This plate is the fixed foot of a 1,500 kg lift-and-turn table in a driverless vehicle. 300 are needed a year, for dusty halls. Datum: centre and top face, with y to the back.

- Chassis: six M12 bolts at radius 236, 16.5° to each side of -90°, 30° and 150°. The plate is supported only there.
- Three lift nuts at radius 225, at -90°, 30° and 150°. Each has a 52 body that passes through, an 82 flange on top, and four M6 screws at radius 33, the first pointing outward. They reach 10 deep.
- Load: up to 12 kN down on one nut, or 1.4 kN up.
- A bracket with two M5 screws at (±11, 155).
- Sockets with flatted threads, for panels up to 12 thick: M25 at (±108, 132), M16 at (±68, 136). Their flats face 60° on the -x side and 120° on the +x side.
- A camera looks up through the middle and needs 90 clear.

The plate is a beam between each pair of chassis bolts, which stand 2 × 236 × sin 16.5° = 134 apart, almost in line with the nut. Taken as a point load on pins, 12 kN gives 12,000 × 134 / 4 = 402 N m. At 12 thick, the section through the nut has 73 mm left beside its bore and two screw holes. That makes 402,000 / (73 × 12² / 6) = 229 MPa, so S355 serves and mild steel would be marginal.

The outline is laser-cut: a triangle with its corners toward the nuts and its sides 190 from the centre. A 534 circle cuts the corners, which just leaves the 82 flanges fully supported. The opening is 260.

The nut seats are bored to 52 with a lead-in, because they place the screws. M6 and M5 threads go right through. The socket holes have a flat, so that a socket can't turn while its nut is tightened. Outer edges are broken by 0.5 for the fitters' hands.

The part in FreeCAD (millimetres):

```python
"""Base plate. z = 0 is its underside, so the brief's top face lies at z = 12."""

import math
import FreeCAD as App
import Part
from FreeCAD import Vector

LEAD_IN = 0.5
EDGE_BREAK, FINE_BREAK = 0.5, 0.3  # on the plate's edges and the chassis holes; the fine one under the tapped holes
SCREW_R = 225  # the three lift nuts stand on this circle
SCREW_ANGLES = (-90, 30, 150)
BASE_T = 12
BASE_D, BASE_FLAT, BASE_OPENING = 534, 190, 260
CHASSIS_HOLE, CHASSIS_R, CHASSIS_SPREAD = 13, 236, 16.5  # M12 bolts to each side of a nut
NUT_BODY_D = 52
NUT_BOLT_R = 33
NUT_BOLTS = 4
FOOT_HOLE_Y = 19
FOOT_HOLE_X = 11
FLAG_Y = 174
POWER_SOCKET = (25, 30, 23, 30, 22, 20, 34)  # M23: panel thread, nut, plug's thread, body, its height, gland, its reach
SIGNAL_SOCKET = (16, 19, 12, 20, 18, 15, 26)  # M12 A
POWER_SOCKET_AT, ENCODER_SOCKET_AT, GLAND_ANGLE = (108, 132), (68, 136), 60  # on the +x side; the glands point forward and outward
SOCKET_PLAY = 0.5
SOCKET_FLAT = 1


def polar(r, degrees):
    return r * math.cos(math.radians(degrees)), r * math.sin(math.radians(degrees))


def round_about(r, count, start=0, centre=(0, 0)):
    """Places spread evenly on a circle."""
    return [(centre[0] + x, centre[1] + y) for x, y in (polar(r, start + 360 * k / count) for k in range(count))]


def flatted_cylinder(d, flat_angle):
    """A socket's thread, or its hole: a flat keeps it from turning."""
    flat = Part.makeBox(d, d, BASE_T, Vector(d / 2 - SOCKET_FLAT, -d / 2, 0))
    flat.rotate(Vector(0, 0, 0), Vector(0, 0, 1), flat_angle)
    return Part.makeCylinder(d / 2, BASE_T).cut(flat)


NUT_PLACES = [polar(SCREW_R, a) for a in SCREW_ANGLES]
NUT_BOLT_PLACES = [p for a in SCREW_ANGLES for p in round_about(NUT_BOLT_R, NUT_BOLTS, a, polar(SCREW_R, a))]
CHASSIS_PLACES = [polar(CHASSIS_R, a + side * CHASSIS_SPREAD) for a in SCREW_ANGLES for side in (-1, 1)]
FLAG_BOLT_PLACES = [(side * FOOT_HOLE_X, FLAG_Y - FOOT_HOLE_Y) for side in (-1, 1)]
SIDES = (-1, 1)  # the -x side and the +x side
GLAND_ANGLES = [side * (90 - GLAND_ANGLE) - 90 for side in SIDES]
SOCKET_HOLES = [(side * x, y, sizes[0] + SOCKET_PLAY, angle + 180) for sizes, (x, y) in ((POWER_SOCKET, POWER_SOCKET_AT), (SIGNAL_SOCKET, ENCODER_SOCKET_AT)) for side, angle in zip(SIDES, GLAND_ANGLES)]

# a triangle's corners lie twice as far out as its flats
corners = [Vector(*polar(2 * BASE_FLAT, a), 0) for a in SCREW_ANGLES]
plate = Part.Face(Part.makePolygon(corners + corners[:1])).extrude(Vector(0, 0, BASE_T))
plate = plate.common(Part.makeCylinder(BASE_D / 2, BASE_T))
plate = plate.cut(Part.makeCylinder(BASE_OPENING / 2, BASE_T))
rims = [e for e in plate.Edges if abs(e.CenterOfMass.z - BASE_T / 2) > BASE_T / 4]
plate = plate.makeChamfer(EDGE_BREAK, rims)

holes = [flatted_cylinder(d, flat_angle).translated(Vector(x, y, 0)) for x, y, d, flat_angle in SOCKET_HOLES]
for d, places in ((NUT_BODY_D, NUT_PLACES), (CHASSIS_HOLE, CHASSIS_PLACES), (6, NUT_BOLT_PLACES), (5, FLAG_BOLT_PLACES)):
    holes += [Part.makeCylinder(d / 2, BASE_T, Vector(x, y, 0)) for x, y in places]
plate = plate.cut(holes)

# 90 degree countersinks, from the top and from the underside
sinks = []
for d, edge, places in ((NUT_BODY_D, LEAD_IN, NUT_PLACES), (CHASSIS_HOLE, EDGE_BREAK, CHASSIS_PLACES)):
    r = d / 2 + edge
    sinks += [Part.makeCone(r, 0, r, Vector(x, y, BASE_T), Vector(0, 0, -1)) for x, y in places]
plate = plate.cut(sinks)

sinks = []
for d, edge, places in ((CHASSIS_HOLE, EDGE_BREAK, CHASSIS_PLACES), (6, FINE_BREAK, NUT_BOLT_PLACES), (5, FINE_BREAK, FLAG_BOLT_PLACES)):
    r = d / 2 + edge
    sinks += [Part.makeCone(r, 0, r, Vector(x, y, 0)) for x, y in places]
plate = plate.cut(sinks)

result = plate
Part.show(result)
```
